- A spray nozzle hangs on a 22 mm tube under a drone's motor. This part holds the tube in a bracket and lets it swing aside when the nozzle hits something.
- Datum: the underside of the bracket's plate, which is 2 mm thick with a 28 mm hole.
- The tube passes upright through the hole's centre. A 32 mm head on the tube rests on this part, 13.5 mm above the datum.
- Four 5 mm pillars rise from the plate at ±17, ±17 mm from the centre.
- The nozzle and tube weigh about 0.3 kg, and the nozzle's motor twists with up to 0.15 N m.
- It is fitted by hand, without adhesive.
- Spray liquid, sun and vibration at about 29 Hz.
- Yearly need: 1,600.

Something that yields at a knock and still resists twisting can be a single rubber bush, provided it is squeezed on both faces. The bore is 20.8 mm on a 22 mm tube and the neck 28.6 mm in a 28 mm hole, so friction holds the motor's torque. How much it holds when wet must be tested.

The neck is a groove as wide as the plate is thick. Below it a 31 mm lip, tapered underneath, buttons through the 28 mm hole by hand and can't fall back. Above it the body is 38 mm across, which spreads the nozzle's weight over the plate and still leaves 2.5 mm to the pillars. It rises to 13.5 mm, where the tube's head sits, and that height gives the rubber room to lean.

The upper edges are chamfered, so the tube slides in. EPDM suits water and sunlight. The bush is compression moulded round a mandrel, in a mould that parts along the axis because of the groove.

CAD program (build123d, mm):

```python
"""Nozzle damper. A rubber bush, buttoned into the flange: the stalk hangs in it, and swings aside at a knock."""

from build123d import *

FOOT_Z = -44.5
PILLAR_SIZE = (3.2, 5, 25)
CAGE_T = 2
CAGE_HOLE = 28
POST_Z = FOOT_Z - PILLAR_SIZE[2] - CAGE_T
DAMPER_D, DAMPER_LIP = 38, (31, 2)
DAMPER_GRIP, DAMPER_NECK = 1.2, CAGE_HOLE + 0.6  # squeezed between stalk and flange, the rubber holds the nozzle against its motor's torque
STALK_D = 22
STALK_Z = (-161, -58)


def outline(points, plane=Plane.XY, radius=0):
    with BuildSketch(plane) as sketch:
        with BuildLine():
            Polyline(*points, close=True)
        make_face()
        if radius:
            fillet(sketch.vertices(), radius)
    return Sketch([f if f.normal_at().dot(plane.z_dir) > 0 else -f for f in sketch.sketch.faces()])


def turned(points, mode=Mode.ADD):
    """Revolves a profile of (radius, z) about z. A third number rounds that corner."""
    profile = outline([p[:2] for p in points], Plane.XZ).face()
    for r, z, radius in (p for p in points if len(p) == 3):
        profile = profile.fillet_2d(radius, profile.vertices().sort_by_distance((r, 0, z))[:1])
    revolve(profile, Axis.Z, mode=mode)


bore, r, top, (lip, low) = (STALK_D - DAMPER_GRIP) / 2, DAMPER_D / 2, STALK_Z[1] - POST_Z, DAMPER_LIP
with BuildPart() as damper:
    turned([(bore, -low), (CAGE_HOLE / 2 - 0.5, -low), (lip / 2, -0.6), (lip / 2, 0), (DAMPER_NECK / 2, 0), (DAMPER_NECK / 2, CAGE_T), (r, CAGE_T), (r, top - 1.5), (r - 1.5, top),
            (bore + 1, top), (bore, top - 1.5)])

result = damper.part
```
